A cover plate in the post rack of a field machine. It keeps soil and bark off the oil tank below.

Datum: x from the side face of the left rack tube, y from the middle of the near rail, z from that rail's top.
- The near rail is 50 mm wide. Two tubes cross it, standing on z = 0, with facing sides at x = 0 and x = 570. Their lower corners are rounded, 6 mm on the left tube and 8 mm on the right. The plate is welded to all three.
- A far rail begins at y = 845.
- The tank spans x = 40 to 420, y = 110 to 710.
- The tank's filter, 92 mm across, is lifted out upward at (122, 343). Oil is poured through a spout of 30 mm at (301, 393).
- Posts lie above the plate, not on it; one of 15 kg may drop on it.
- Outdoors. Number needed: 25 a year.

The plate only covers, so 3 mm S235 sheet is enough. It is laser-cut with its two openings and stays flat.

The fit to the tubes needs care. They stand on the same level as the plate, and their lower corners are round. Cut to 570 mm, the plate would leave open wedges. I let it reach 0.8 mm under the left corner and 1.76 mm under the right. There a 3 mm edge just meets the curve, and the weld has metal on both sides. At the near edge the plate laps 20 mm onto the rail.

The filter's opening is 100 mm, 4 mm clear all round, and the spout's is 36 mm. Left open, both would let soil and bark fall onto the filter and the filler, where they can get into the oil. So I close each with a bought push-in rubber plug, for a 100 mm and a 36 mm hole in 3 mm sheet. The plugs go in after painting, and come out only while the filter is changed or oil is poured. The far edge runs aslant from y = 715 to 830. At the tank's left edge it still lies about 13 mm beyond the tank.

CAD program (CadQuery, mm):

```python
"""Right deck. With holes over the oil tank's filter and filler, each closed by a push-in rubber plug.

The brief's x = 0, y = 0 lies at x = 230, y = -605 here; z is the same.
"""

import math
import cadquery as cq

FILTER_AT = (352, -262)
FILLER_AT = (531, -212)
DECK_T = 3
DECK_EDGE = -600
BUNK_X = 890
BUNK_W = 180
CHANNEL_XS = (-245, 205)
CHANNEL_W = 50


def tuck(wall):
    """How far a deck reaches under a tube's round corner."""
    return round(2 * wall - math.sqrt(4 * wall ** 2 - (2 * wall - DECK_T) ** 2), 2)


left, right = CHANNEL_XS[1] + CHANNEL_W / 2 - tuck(3), BUNK_X - BUNK_W / 2 + tuck(4)
deck = (
    cq.Workplane("XY")
    .polyline([(left, DECK_EDGE), (right, DECK_EDGE), (right, 225), (left, 110)])
    .close()
    .pushPoints([FILTER_AT])
    .circle(100 / 2)
    .pushPoints([FILLER_AT])
    .circle(36 / 2)
    .extrude(DECK_T)
)

result = deck
```
